Two opposed fingers let a coffee robot take a paper cup from the side, just above its middle, and hold it upright. We need one design for both.

Work from the hand's axis (x) and its mounting face (z). The cup's axis crosses at z = 112. At the grip the cup is 76 mm across. The jaws travel 22.5 mm each, and with them open there must be 100 mm between the gripping faces. Each face gets a 1 mm rubber pad.

The jaw offers a flat cheek, 10 mm wide, up to z = 69, with M3 threads at x = 31.5, z = 57 and 65. The cup slides in between the open tips. At the hatch a lift takes it down between the open fingers, so its 90 mm rim must pass them too. The nearest wall stands 70 mm behind the cup's axis. A 9.5 mm mast of the lift stands nearer, with its middle 44 mm behind that axis and 35.5 mm to one side.

Grip force is 20 N, with peaks of 40 N. Coffee and steam are everyday company. 200 a year.

The finger is a flat hook, 5 mm thick, milled from 6061-T6 bar and painted. Being flat, it can be turned over for the other side.

Its inner curve has a 41 mm radius. With the pad that makes 40 mm, close to the cup's 38 mm, so thin card is held along an arc and not dented at one point. The curve spans 42° beyond the cup's middle. Between the open tips about 80 mm remain for the 76 mm cup. The tips end 32 mm behind the cup's axis, well short of the wall and over 7 mm short of the mast.

The 90 mm rim is a tight fit on its way down: the inner corners of the two roots lie 45.9 mm from the cup's axis, which leaves 0.9 mm. So once the fingers are open, the hand must draw back 2 mm before the lift moves. That leaves 2 mm all round.

The arm of the hook is 5 × 5 mm. At 40 N and a lever of 38 mm down to the root, the stress is 40 × 38 / 20.8 = 73 MPa, about a quarter of yield. A 10 mm fillet eases the step to the 10 mm wide root, which two M3 screws hold on the cheek.

The part in CadQuery (millimetres):

```python
"""Finger, drawn flat with the jaws open: x is the brief's x, y is the brief's z, and z is the thickness."""

import math
import cadquery as cq

CLEAR = {2: 2.4, 2.5: 2.9, 3: 3.4, 4: 4.5, 5: 5.5, 6: 6.6, 8: 9}
JAW_X = 31.5
JAW_SCREW_Z = (57, 65)
GRIP_Z = 112
FINGER_THICK = 5
FINGER_R = 41
FINGER_WIDTH = 5
FINGER_ROOT = 10
FINGER_ARC = 42
PAD = 1
OPENING = 100
FINGER_CENTRE = (OPENING / 2 + PAD - FINGER_R, GRIP_Z)


def on_arc(r, angle):
    """A point at a radius and an angle about the finger's centre."""
    a = math.radians(angle)
    return FINGER_CENTRE[0] + r * math.cos(a), FINGER_CENTRE[1] + r * math.sin(a)


middle = FINGER_R + FINGER_WIDTH / 2
outer = FINGER_R + FINGER_WIDTH
left, right = JAW_X - FINGER_ROOT / 2, JAW_X + FINGER_ROOT / 2
root = JAW_SCREW_Z[0] - 5
crotch = GRIP_Z - math.sqrt(outer**2 - (right - FINGER_CENTRE[0]) ** 2)
inside = GRIP_Z - math.sqrt(FINGER_R**2 - (left - FINGER_CENTRE[0]) ** 2)

# The far end of the finger is a half round
end_x, end_y = on_arc(middle, FINGER_ARC)
turn = math.radians(FINGER_ARC)
tip = (end_x - FINGER_WIDTH / 2 * math.sin(turn), end_y + FINGER_WIDTH / 2 * math.cos(turn))

finger = (
    cq.Workplane("XY")
    .moveTo(left, root)
    .lineTo(right, root)
    .lineTo(right, crotch)
    .threePointArc(on_arc(outer, 0), on_arc(outer, FINGER_ARC))
    .threePointArc(tip, on_arc(FINGER_R, FINGER_ARC))
    .threePointArc(on_arc(FINGER_R, 0), (left, inside))
    .close()
    .extrude(FINGER_THICK)
)
finger = finger.edges("|Z").edges("<Y").fillet(2)
finger = finger.edges(cq.selectors.NearestToPointSelector((right, crotch, FINGER_THICK / 2))).fillet(10)
finger = (
    finger.faces(">Z")
    .workplane(origin=(0, 0, 0))
    .pushPoints([(JAW_X, z) for z in JAW_SCREW_Z])
    .hole(CLEAR[3])
)

result = finger
```
